Background: the lid of a barn cleaning robot is stiffened by cross tubes. When it is shut, each tube end lies on a rest on the inside of the body's side wall.

Requirements, measured from the wall's inner face and the shut lid's underside:

- The tube is 40 mm wide, with its corners rounded to 4 mm. Its underside is 40 mm below the lid's, and its end stops 8 mm short of the wall.
- The rests set the lid's height and with it the squeeze of the rubber seal on the wall's edge.
- A gas spring passes 22.5 mm from the wall and must not be touched.
- Load: a cow's step of 3,000 N, all on one rest when she stands near the wall.
- 720 a year.

The gas spring decides how far this can stand out. At 20 mm it clears the spring by 2.5 mm and still holds the last 12 mm of the tube. Between its rounded corners the tube lies flat over 32 mm of its width. That is 384 mm² of bearing, so 3,000 N presses with about 8 MPa.

A piece of 25 × 20 flat bar in S235, sawn 40 mm long, does the job with no other work. The 25 mm stands upright, which gives the weld to the wall its height: the load acts 14 mm out and bends the root with only about 10 MPa. The bar's flat top is the stop for the lid, so the rests are set to height in the welding jig and not machined.

The part in OpenSCAD (millimetres):

```openscad
// Lid rest. The origin is the bar's middle; x points up, y away from the wall and z along it.

$fn = 96;

// the lid tubes' ends lie on these
rest_w = 40;
rest_h = 25;
rest_t = 20;

cube([rest_h, rest_t, rest_w], center = true);
```
